Litter drifting down each side of a collector's channel must be steered off the wall and into the path of its scoops. The board bolts to a flat post 60 mm wide with two M10 bolts, one 120 mm above the other, which also clamp the 6 mm end plate of a floating boom between post and board; from the midpoint between the bolts, on that plate's face, the water surface lies 17 to 67 mm up, and the scoops' sides sweep past in a plane 105 mm into the channel, starting 327 mm downstream. It must overlap that sweep yet stay 25 mm clear of it, in a current of 0.5 m/s with drifting branches, and ten are needed a year, half for each side of the channel.

A flat foot on the boom's end plate and one long wing, bent 11° into the channel, are enough. The wing is 400 mm long, so its end moves 400 × sin 11° = 76 mm inward. With the sheet's thickness it ends about 25 mm from the passing scoops, and some 95 mm past the point where their sweep begins.

The board is 200 mm high, centred on the bolts. It stands at least 33 mm above the highest water level and reaches well below the lowest. Being the same above and below its middle, it fits either side of the channel when turned over.

The current pushes with only ½ × 1000 × 1.2 × 0.08 × 0.5² = 12 N. A branch hits harder, but it pushes the wing toward the wall, away from the scoops. At 160 MPa, where 5052-H32 yields, the wing's end bears 160 × 200 × 3² / 6 / 400 = 120 N and has sprung 81 mm. That takes ½ × 120 × 0.081 = 4.9 J, the energy of a 39 kg branch at 0.5 m/s, so 3 mm sheet serves. Aluminium 5052 needs no coating in fresh water. It is laser-cut with one fold, and the free corners have 30 mm radii so weed and film slip off.

CAD program (CadQuery, mm):

```python
"""Guide board. Bolted on with the boom; the origin is midway between the bolts, on the face of the boom's end plate. x points upstream, y along the post, and z into the channel."""

import math

import cadquery as cq

CLEAR = {3: 3.4, 4: 4.5, 5: 5.5, 6: 6.6, 8: 9, 10: 11, 12: 13.5}  # ISO 273 clearance holes
BEND_R = {2: 2, 2.5: 2.5, 3: 3, 4: 4, 6: 8, 10: 12}  # inside bend radius for each sheet thickness
SHEET = 3
DECK = 908  # height of the collector's deck above its lowest scoop's tip
POST_W = 60
POST_BOLT_Z = (DECK - 305, DECK - 185)
GUIDE_L, GUIDE_H, GUIDE_ANGLE = 400, 200, 11  # boards that lead the litter on from the booms to the scoops

board = (
    cq.Workplane("XY")
    .rect(POST_W, GUIDE_H)
    .pushPoints([(0, y * (POST_BOLT_Z[1] - POST_BOLT_Z[0]) / 2) for y in (-1, 1)])
    .circle(CLEAR[10] / 2)
    .extrude(SHEET)
)

hinge = SHEET + BEND_R[SHEET]  # height of the bend's axis
bend = (
    cq.Workplane("YZ", origin=(-POST_W / 2, 0, 0))
    .center(0, SHEET / 2)
    .rect(GUIDE_H, SHEET)
    .revolve(GUIDE_ANGLE, (0, hinge - SHEET / 2), (1, hinge - SHEET / 2))
)

sin, cos = math.sin(math.radians(GUIDE_ANGLE)), math.cos(math.radians(GUIDE_ANGLE))
wing = cq.Plane(
    origin=(-POST_W / 2 - hinge * sin, 0, hinge * (1 - cos)),
    xDir=(0, 1, 0),
    normal=(sin, 0, cos),
)
outline = (
    cq.Sketch()
    .push([(0, GUIDE_L / 2)])
    .rect(GUIDE_H, GUIDE_L)
    .reset()
    .vertices(">Y")
    .fillet(30)
)
flange = cq.Workplane(wing).placeSketch(outline).extrude(SHEET)

result = board.union(bend).union(flange)
```
